Two gears of a servo turn, one above the other, on a pin that stands still. Datum: upper face of the lower bush, z = 0.

- Lower bush: 2.5 mm bore, 2.2 mm deep. The pin must stay in it when the case is opened.
- Upper bush: 2.5 mm bore, from z = 10.55 up, 2.2 mm deep, open at the top with free room up to z = 13.35. It lifts off with the top case.
- Lower gear: 3.02 mm bore, z = 0 to 2.95, up to 5,300 rpm.
- Upper gear: 3.00 mm bore, z = 3.0 to 10.45, up to 510 rpm. It pushes sideways with about 630 N at stall, centred near z = 6.5, and goes on after the pin is in place.
- Grease lubrication; 1,500 pins a year.

The upper gear's push bends the pin between the two bush faces. Spread over the gear's bore it gives about 1,060 N mm, and the 2.985 mm middle has 2.61 mm³, so the stress is about 410 MPa. Hardened 100Cr6 carries that easily and gives the gears a hard journal. The pin is sawn from drawn wire, stepped at both ends, hardened, and ground on all three diameters.

The foot is 2.51 mm, a 0.01 mm press in the lower bush, and 2.2 mm long. The shoulder above it stops on the bush's face and sets the height. The top end is 2.485 mm, so the upper bush slips off with the case. Its shoulder stays 0.1 mm below that bush, which keeps the case from closing on the pin. Both ends and the upper shoulder are chamfered, to find the bushes and the gear's bore.

The part in FreeCAD (millimetres):

```python
"""Centre pin. It stands still, with its lower shoulder on the lower bush; 410 MPa at stall.

The part's z = 0 is the end of its foot, 2.2 mm below the brief's datum. Heights named _Z count from the servo's underside.
"""

import FreeCAD as App
import Part
from FreeCAD import Vector

PRESS = 0.01
JOURNAL_PLAY = 0.015
LEAD_IN = 0.3
WHEEL_1_Z = 23.8
WHEEL_3_Z, WHEEL_3_T, HUB_H = 31.55, 2.5, 0.2  # the upper gear's wheel, and the hub that stands proud of it
TRAIN_Z = WHEEL_3_Z + WHEEL_3_T + HUB_H
EDGE = 0.2
PIN_D = 3
JOURNAL_D = 2.5
CENTRE_PIN_L = 15
PIN_TOP_Z = 36.6


def pin_steps():
    """The centre pin from its foot, as (diameter, from, to): pressed into the lower bush, the gears' journal, a slip fit in the upper bush."""
    marks = [0, *(z - PIN_TOP_Z + CENTRE_PIN_L for z in (WHEEL_1_Z, TRAIN_Z)), CENTRE_PIN_L]
    return list(zip((JOURNAL_D + PRESS, PIN_D - JOURNAL_PLAY, JOURNAL_D - JOURNAL_PLAY), marks, marks[1:]))


steps = [Part.makeCylinder(d / 2, end - start, Vector(0, 0, start)) for d, start, end in pin_steps()]
part = steps[0].multiFuse(steps[1:]).removeSplitter()

rims = [e for e in part.Edges if isinstance(e.Curve, Part.Circle)
        and min(abs(e.Curve.Center.z), abs(e.Curve.Center.z - CENTRE_PIN_L)) < 1e-4]
part = part.makeChamfer(LEAD_IN, rims)

journal_d, _, journal_top = pin_steps()[1]
shoulder = [e for e in part.Edges if isinstance(e.Curve, Part.Circle)
            and abs(e.Curve.Radius - journal_d / 2) < 1e-4
            and abs(e.Curve.Center.z - journal_top) < 1e-4]
part = part.makeChamfer(EDGE, shoulder)

result = part
Part.show(result)
```
